- Upright at each corner of a low driverless vehicle's frame; it keeps the top plate 200 mm above the floor plate. One part should serve all four corners.
- Datum: the frame's outer vertical edge, at the floor plate's upper face.
- Floor plate, 5 mm thick: two 9 mm holes, 15 and 45 mm in from the side face, both 15 mm in from the end face.
- Rails, 30 x 30 mm with 8 mm slots, arrive at the bottom and the top from two directions. Their centre lines lie 15 mm inside the side face and 15 mm inside the end face. Their lengths can follow the post.
- A soft bumper strip needs an 8 mm T-slot in the end face, 45 mm from the side face.
- Load: up to 750 N downward on one corner, plus knocks.
- Dry hall; 160 a year.

The rails already use 8 mm slots, so a 30 x 60 catalogue profile in 6063-T6 suits the post. Its two cores lie 30 mm apart, right over the floor plate's holes. Sawing to 200 mm and tapping M8, 18 mm deep, is all the work.

Four slots stay open: one in the end face for the bumper, and three on the inward faces, two of which take the brackets that tie in the rails. The two slots at the outer corner are closed, which leaves smooth faces where people brush past.

That makes the section handed. Threads at both ends solve it: turned end for end, the same post fits the opposite hand, so one part does all four corners. An M8 x 20 screw through the 5 mm plate engages 15 mm of thread. The 750 N goes straight down the profile and is small for it.

CAD program (FreeCAD, mm):

```python
"""Corner post. Origin in the middle of the section, at its lower end; the frame's outer edge is at x = 30, y = 15, the side face toward +x and the end face toward +y."""

import FreeCAD as App
import Part
from FreeCAD import Vector

HEIGHT = 210
FLOOR_T = 5
FRAME_T = 5
RAIL = 30
RAIL_BORE = 6.8
RAIL_VOID = 3.6
RAIL_WALL = 1.6
SLOT_W, SLOT_LIP, SLOT_ROOM, SLOT_STRAIGHT, SLOT_DEPTH = 8.2, 2.2, 16.5, 5.2, 9
POST_W, POST_D, POST_R, POST_WALL = 2 * RAIL, RAIL, 3, 2
POST_L, POST_THREAD = HEIGHT - FLOOR_T - FRAME_T, 18
POST_BORES = [(-RAIL / 2, 0), (RAIL / 2, 0)]
UP = Vector(0, 0, 1)


def prism(points):
    """A closed outline in XY, extruded over the length of the post."""
    corners = [Vector(x, y, 0) for x, y in points]
    return Part.Face(Part.makePolygon(corners + corners[:1])).extrude(UP * POST_L)


def rounded_bar(width, depth, radius, x=0, y=0):
    """A bar over the length of the post, centred on (x, y), its long edges rounded."""
    bar = Part.makeBox(width, depth, POST_L, Vector(x - width / 2, y - depth / 2, 0))
    return bar.makeFillet(radius, [e for e in bar.Edges if abs(e.CenterOfMass.z - POST_L / 2) < 1e-6])


def slot(x, turn, closed=False):
    """One T-slot of the cell at x, toward +y and then turned; a closed one has no mouth."""
    floor = SLOT_ROOM / 2 - (SLOT_DEPTH - SLOT_STRAIGHT)
    half = [(SLOT_ROOM / 2, -SLOT_LIP), (SLOT_ROOM / 2, -SLOT_STRAIGHT), (floor, -SLOT_DEPTH)]
    if not closed:
        half = [(SLOT_W / 2, 0), (SLOT_W / 2, -SLOT_LIP)] + half
    shape = prism([(-px, py) for px, py in half] + half[::-1])
    shape.translate(Vector(0, RAIL / 2, 0))
    shape.rotate(Vector(0, 0, 0), UP, turn)
    shape.translate(Vector(x, 0, 0))
    return shape


def post_body():
    """Two cells of the rail, with the two slots at the outer corner closed."""
    core, floor, waist = RAIL / 2 - SLOT_DEPTH, SLOT_ROOM / 2 - (SLOT_DEPTH - SLOT_STRAIGHT), (RAIL - SLOT_ROOM) / 2 - POST_WALL
    quarter = [(RAIL / 2 - core, floor), (waist, floor + RAIL / 2 - core - waist), (waist, POST_D / 2 - POST_WALL)]
    half = quarter + [(-x, y) for x, y in quarter[::-1]]
    cuts = [slot(-RAIL / 2, turn) for turn in (0, 90, 180)]
    cuts.append(slot(RAIL / 2, 180))
    cuts += [slot(RAIL / 2, turn, closed=True) for turn in (0, -90)]
    cuts.append(prism(half + [(-x, -y) for x, y in half]))
    void_x = (POST_W - RAIL_VOID) / 2 - RAIL_WALL
    void_y = (POST_D - RAIL_VOID) / 2 - RAIL_WALL
    for x in (-void_x, void_x):
        for y in (-void_y, void_y):
            cuts.append(rounded_bar(RAIL_VOID, RAIL_VOID, 1.4, x, y))
    for x, y in POST_BORES:
        cuts.append(Part.makeCylinder(RAIL_BORE / 2, POST_L, Vector(x, y, 0)))
    return rounded_bar(POST_W, POST_D, POST_R).cut(cuts)


post = post_body()
threads = [
    Part.makeCylinder(8 / 2, POST_THREAD, Vector(x, y, z))
    for z in (0, POST_L - POST_THREAD)
    for x, y in POST_BORES
]

result = post.cut(threads).removeSplitter()
Part.show(result)
```
